Behind the swivel axis of a welding robot, the turning head has an open cable room whose flat rim ends at a radius of 225 mm, at y = -168 on the right and at about y = 154 on the left; with the datum on that axis, x forward and y left, the lid is held by M6 threads at (-184, 115), (-209, 60), (-211, -49), (-186, -112), (-128, -157) and (-128, 144). An M16 lifting thread at (-196, 10) must stay usable through it, a clip for a 17 mm welding cable stands on it at (-120, -62) on two M3 screws 9 mm apart in y, and it must press a 37 mm rubber bush down into a 36 mm deep notch at y = -131, from x = -114 to -100. A motor and its plug stand ahead of x = -94, spatter falls on the lid, and 4,000 are made a year.

Spatter rules out a plastic lid, and a flat rim needs no formed one. I use 3 mm S235 sheet, laser cut and painted.

Its back follows the head's 225 mm radius and its front edge lies at x = -102. It thus covers 12 of the bush's 14 mm and stays about 8 mm clear of the motor's plug. The screw at (-128, -157) is about 33 mm from the middle of the bush, close enough to draw the sheet down on it.

The lifting thread shows through an 18 mm hole, so an eyebolt goes in with the lid in place. The cable clip screws into two M3 threads; 3 mm of steel gives them six pitches. The six fixing holes are 6.6 mm.

At about 318 mm the plate is too long for the tumbler, so its edge is broken on the mill.

CAD program (build123d, mm):

```python
"""Deck cover."""

import math
from build123d import *

CLEARANCE = {3: 3.4, 4: 4.5, 5: 5.5, 6: 6.6, 8: 9, 10: 11, 12: 13.5, 16: 18}


def polar(radius, angle, at=(0, 0)):
    return (at[0] + radius * math.cos(math.radians(angle)), at[1] + radius * math.sin(math.radians(angle)))


def ring(circle, count, start=0, at=(0, 0)):
    """Places evenly spaced on a circle of that diameter."""
    return [polar(circle / 2, start + k * 360 / count, at) for k in range(count)]


PLATE_THICKNESS = 3
CLIP_SCREWS = ring(9, 2, 90)
DECK_RADIUS = 225
DECK_FRONT = -104
DECK_SCREWS = [*(polar(DECK_RADIUS - 8, a) for a in (148, 164, 193, 211)), (-128, -157), (-128, 144)]
LIFT_BOLT = (-196, 10)
PLANES = {"X": Plane.YZ, "Y": Plane.XZ, "Z": Plane.XY}


def spot(axis, level, at=(0, 0)):
    return Vector(*{"X": (level, at[0], at[1]), "Y": (at[0], level, at[1]), "Z": (at[0], at[1], level)}[axis])


def plane(axis, level):
    return Plane(spot(axis, level), PLANES[axis].x_dir, PLANES[axis].z_dir)


def sign(side):
    return 1 if side[0] == "+" else -1


def facing(side, level, at=(0, 0), turn=0):
    """A place whose z looks toward that side, such as "-Y"."""
    return Plane(spot(side[1], level, at), PLANES[side[1]].x_dir, spot(side[1], sign(side))).location * Rot(0, 0, turn)


def shifted(places, by):
    return [(u + by[0], v + by[1], *rest) for u, v, *rest in places]


def arcs(chain):
    """Start, middle and end of each arc of an outline."""
    normals = [math.degrees(math.atan2(b[1] - a[1], b[0] - a[0]) - math.acos((a[2] - b[2]) / math.dist(a[:2], b[:2]))) for a, b in zip(chain, [*chain[1:], chain[0]])]
    out = []
    for (u, v, r), start, end in zip(chain, [normals[-1], *normals], normals):
        sweep = (end - start) % 360 if r > 0 else -((start - end) % 360)
        out.append([polar(r, start + sweep * k / 2, (u, v)) for k in range(3)])
    return out


def outline(chain):
    if len(chain) == 1:
        return Face(Wire.make_circle(chain[0][2], Plane((*chain[0][:2], 0))))
    bows = arcs(chain)
    return Face(Wire([edge for bow, following in zip(bows, [*bows[1:], bows[0]]) for edge in (Edge.make_three_point_arc(*bow), Edge.make_line(bow[2], following[0]))]))


def polygon(points):
    return Face(Wire.make_polygon(points))


def revolved(axis, profile, places):
    solid = Solid.revolve(Plane.XZ * (polygon(profile) if isinstance(profile, list) else profile), 360, Axis.Z)
    return [solid.moved(facing("+" + axis, 0, at, 7)) for at in places]


def prism(axis, shape, start, end, mode=Mode.ADD):
    """An outline or a face, extruded between two levels."""
    face = outline(shape) if isinstance(shape, list) else shape
    return extrude(plane(axis, start) * face, abs(end - start), dir=spot(axis, end - start).normalized(), mode=mode)


def turned(axis, profile, places=((0, 0),), mode=Mode.ADD):
    """A profile of (radius, level), or a face in those terms, revolved about the axis at each place."""
    return add(revolved(axis, profile, places), mode=mode)


def steps(start, *lengths, bore=0):
    """The profile of a shaft from a level on, through steps of (diameter, level at which it ends)."""
    points, level = [(bore / 2, start)], start
    for d, end in lengths:
        points += [(d / 2, level), (d / 2, end)]
        level = end
    return [*points, (bore / 2, level)]


def rods(axis, d, start, end, places=((0, 0),), mode=Mode.ADD):
    return turned(axis, steps(start, (d, end)), places, mode)


def drill(axis, d, start, end, places=((0, 0),)):
    return rods(axis, d, start, end, places, Mode.SUBTRACT)


def flat_plate(chain, thickness, *holes):
    """A sheet on z = 0; each of holes is (diameter, places)."""
    with BuildPart() as part:
        prism("Z", chain, 0, thickness)
        for d, places in holes:
            drill("Z", d, 0, thickness, places)
    return part.part


DECK_COVER = [(*polar(DECK_RADIUS - 7.9, 139), 8), (0, 0, DECK_RADIUS), (*polar(DECK_RADIUS - 7.9, 226), 8), (DECK_FRONT - 12, -151, 14), (DECK_FRONT - 6, 145, 8)]
HOSE_CLIP_AT = (-120, -62)

result = flat_plate(DECK_COVER, PLATE_THICKNESS, (CLEARANCE[6], DECK_SCREWS), (CLEARANCE[16], [LIFT_BOLT]), (3, shifted(CLIP_SCREWS, HOSE_CLIP_AT)))
```
